This shaft takes torque from a gearbox to a drive wheel and carries the wheel's load, so that the gearbox doesn't. Positions are from the swing arm's outer face, outward positive.

- Gearbox output: 14 mm diameter, ending at 18, with a 5 mm key from -2 to 16 that stands 2 mm proud. The gearbox's own face ends at -7.
- Bearings of 20 mm bore at 26 to 38 and 48 to 60. Loose 10 mm spacers follow each.
- Wheel hub: 20 mm bore, from 70 to 93, driven by a 6 × 6 × 16 key centred at 81 and held by an M8 screw with a large washer.
- The fixed housing's bore is 35 mm inboard of the bearings.

Torque is 15 N m rated, 30 N m peak, at 95 rpm both ways. Worst radial load is 1,177 N at 80. Yearly need: 800.

Bending is greatest at the outer bearing's centre, 26 mm from the load: 30.6 N m, or 39 MPa on a solid 20 mm shaft. C45 carries that easily, turns well and takes keyways. Blackening leaves the fits unchanged.

The inner end grows to a 26 mm collar, with a 14 mm socket 24 mm deep. That leaves a 6 mm wall, and the collar's end is the shoulder for the first bearing. The slot for the gearbox's key is cut through one side of the wall, 5 mm wide.

The bearing seat is 20.01 mm for a light press; the hub seat drops to 19.98 mm so that the wheel slides on. The shaft stops at 92, 1 mm short of the hub's face. The washer therefore clamps hub, spacers and inner races against the collar. The outer keyway is 3.5 mm deep, and the M8 thread runs 19 mm in.

The model, in CadQuery:

```python
"""Wheel shaft. z = 0 is its inner end, 4 mm inboard of the swing arm's outer face, and z runs outward.

Names in _X, and HUB_END, count from the robot's middle, which puts that face at 160.
"""

import cadquery as cq

ARM_X = 155
ARM_T = 10
OUTPUT_D = 14
BEARING = (20, 42, 12)  # 6004-2RS C3: the fits take up half of its radial clearance
CARRIER_X = ARM_X + ARM_T / 2
SPIGOT = 4
BEARING_X, SPACER, COLLAR_D = 186, 10, 26
CAP_X = BEARING_X + 2 * BEARING[2] + SPACER
HUB_END = 253
KEY = (6, 16)
KEY_X = 241
SHAFT_X, SOCKET_DEEP = CARRIER_X - SPIGOT, 24
SHAFT_STEPS = [x - SHAFT_X for x in (BEARING_X, CAP_X + 2, HUB_END - 1)]  # ends of collar, bearing seat and hub seat
SEAT_D = 20.01
HUB_SEAT_D = 19.98
KEY_FLOOR = 6.5
OUTPUT_KEY = (5, 22)
END_THREAD = 19
PITCH = {3: 0.5, 4: 0.7, 5: 0.8, 6: 1, 8: 1.25, 10: 1.5, 22: 1}


def blind_thread(d, depth):
    """What the tap drill and the tap take out below z = 0."""
    core, drilled = round(d - PITCH[d] + 0.01, 1), depth + 3 * PITCH[d]
    return (
        cq.Workplane("XZ")
        .polyline([(0, 0), (d / 2, 0), (d / 2, -depth), (core / 2, -depth), (core / 2, -drilled), (0, -drilled - 0.3 * core)])
        .close()
        .revolve(360, (0, 0, 0), (0, 1, 0))
    )


collar, seat, end = SHAFT_STEPS
shaft = (
    cq.Workplane("XY")
    .circle(COLLAR_D / 2)
    .extrude(collar)
    .faces(">Z")
    .workplane()
    .circle(SEAT_D / 2)
    .extrude(seat - collar)
    .faces(">Z")
    .workplane()
    .circle(HUB_SEAT_D / 2)
    .extrude(end - seat)
    .faces(">Z")
    .edges()
    .chamfer(1)
    .faces("<Z")
    .workplane()
    .hole(OUTPUT_D, SOCKET_DEEP)
    .faces("<Z")
    .edges()
    .chamfer(0.5)
)
shaft = shaft.cut(blind_thread(8, END_THREAD).translate((0, 0, end)))

keyway = cq.Workplane("YZ", origin=(KEY_FLOOR, 0, KEY_X - SHAFT_X)).slot2D(KEY[1], KEY[0], 90).extrude(10)
# slot for the gearbox's key
output_slot = cq.Workplane("YZ").slot2D(2 * OUTPUT_KEY[1], OUTPUT_KEY[0], 90).extrude(COLLAR_D)

result = shaft.cut(keyway).cut(output_slot)
```
